This bracket holds a drum's folding leg: it is the leg's hinge, its clamp and its stop. Sizes are from the seat on the shell, midway between two fixings 25 mm apart.

- Fixings: a carriage bolt with a 5 mm square neck, and an M6 stud whose wing nut tightens the clamp.
- Leg: 9.5 mm round bar. Its axis lies across the line of fixings, 33.5 mm from the datum, beyond the stud and 7.8 mm above the seat.
- A 4 mm spring pin (4.6 mm before fitting) stands out 7.8 mm from that axis. With the leg standing it points away from the stud, parallel to the seat; folded, 68° down from there. The bracket must stop it at both places, against 4.7 N m when standing. The pin must be removable.
- A block 8 mm thick surrounds the stud and limits the clamp's travel.
- Damp rooms. 6,000 a year.

One strap does all three jobs. It is 25 x 3 mm C45 strip, folded round the leg into two leaves. Between seat and leg there is just room for 3 mm. The fold's gap is 9.6 mm, so the leg turns freely until the wing nut springs the upper leaf down. That leaf lands on the block after 1.6 mm. The strap has to spring back each time, so it is hardened and tempered after forming, then nickel-plated.

The pin runs in a slot round the fold, 4.8 mm wide, so that it can be driven in through it. The slot's ends are the two stops, and they are fully round, because the strap bends there and a square corner would raise the stress. Standing, the pin bears 4.4 mm from the axis: 4.7 N m gives 1.1 kN.

A 5 mm hole in the upper leaf lets a punch drive the pin out when the leg is folded and the bracket is off the drum. The folded pin leans 22° from the hole, so through 3 mm of strap a 3.6 mm hole would pass only a 2.2 mm punch in line with it, and that slips into the pin's 2.4 mm bore. The 5 mm hole passes a 3.2 mm punch, which bears on the pin's wall. It lies just clear of the fold, in the flat of the leaf. The lower leaf runs on past the stud to a square hole for the bolt.

The model, in CadQuery:

```python
"""Spur bracket."""

from math import cos, radians, sin
import cadquery as cq

STRAP_WIDE, STRAP_T, STRAP_GAP = 25, 3, 9.6  # folded round a mandrel of the gap's size
STRAP_TOP, BOLT_Y, PIVOT_Y = 22, 12.5, -33.5
PIVOT_Z = STRAP_T + STRAP_GAP / 2
PIN_D = 4
SLOT_WIDE = 4.8  # passes an ISO 8752 spring pin before it is fitted, 4.6 at most
DRIFT_D, DRIFT_OFF = 5, 2.6  # passes a 3.2 punch, leaning with the pin, to drive it out when the spur is folded; clear of the fold
TUCK = 68
STUD_HOLE = 6.6
CUP_HOLE = 5.5
SLOT_Y = PIVOT_Y + (PIN_D - STRAP_GAP * cos(radians(TUCK))) / 2 / sin(radians(TUCK))  # the slot's ends: folded and standing
SLOT_Z = PIVOT_Z + PIN_D / 2

leaf_top, high = STRAP_WIDE / 2 - BOLT_Y, 2 * PIVOT_Z

bracket = (  # the fold
    cq.Workplane("YZ")
    .moveTo(PIVOT_Y, 0)
    .threePointArc((PIVOT_Y - PIVOT_Z, PIVOT_Z), (PIVOT_Y, high))
    .lineTo(PIVOT_Y, high - STRAP_T)
    .threePointArc((PIVOT_Y - STRAP_GAP / 2, PIVOT_Z), (PIVOT_Y, STRAP_T))
    .close()
    .extrude(STRAP_WIDE / 2, both=True)
)
for z, top in ((0, STRAP_TOP), (high - STRAP_T, leaf_top)):  # the two leaves
    leaf = (
        cq.Workplane("XY", origin=(0, 0, z))
        .moveTo(-STRAP_WIDE / 2, PIVOT_Y)
        .lineTo(STRAP_WIDE / 2, PIVOT_Y)
        .lineTo(STRAP_WIDE / 2, top - STRAP_WIDE / 2)
        .threePointArc((0, top), (-STRAP_WIDE / 2, top - STRAP_WIDE / 2))
        .close()
        .extrude(STRAP_T)
    )
    bracket = bracket.union(leaf)

slot_folded = (  # the pin's slot: its folded end
    cq.Workplane("XY")
    .center(0, SLOT_Y - high / 2)
    .slot2D(high, SLOT_WIDE, 90)
    .extrude(SLOT_Z - SLOT_WIDE / 2)
)
slot_standing = (  # and its standing end
    cq.Workplane("XZ", origin=(0, SLOT_Y - SLOT_WIDE / 2, 0))
    .center(0, SLOT_Z - high / 2)
    .slot2D(high, SLOT_WIDE, 90)
    .extrude(high)
)
cup_hole = cq.Workplane("XY").center(0, BOLT_Y).rect(CUP_HOLE, CUP_HOLE).extrude(PIVOT_Z)
stud_hole = cq.Workplane("XY").center(0, -BOLT_Y).circle(STUD_HOLE / 2).extrude(high)
drift_hole = (
    cq.Workplane("XY", origin=(0, PIVOT_Y + DRIFT_OFF, high))
    .circle(DRIFT_D / 2)
    .extrude(-(STRAP_T + 1))
)

result = (
    bracket.cut(slot_folded)
    .cut(slot_standing)
    .cut(cup_hole)
    .cut(stud_hole)
    .cut(drift_hole)
)
```
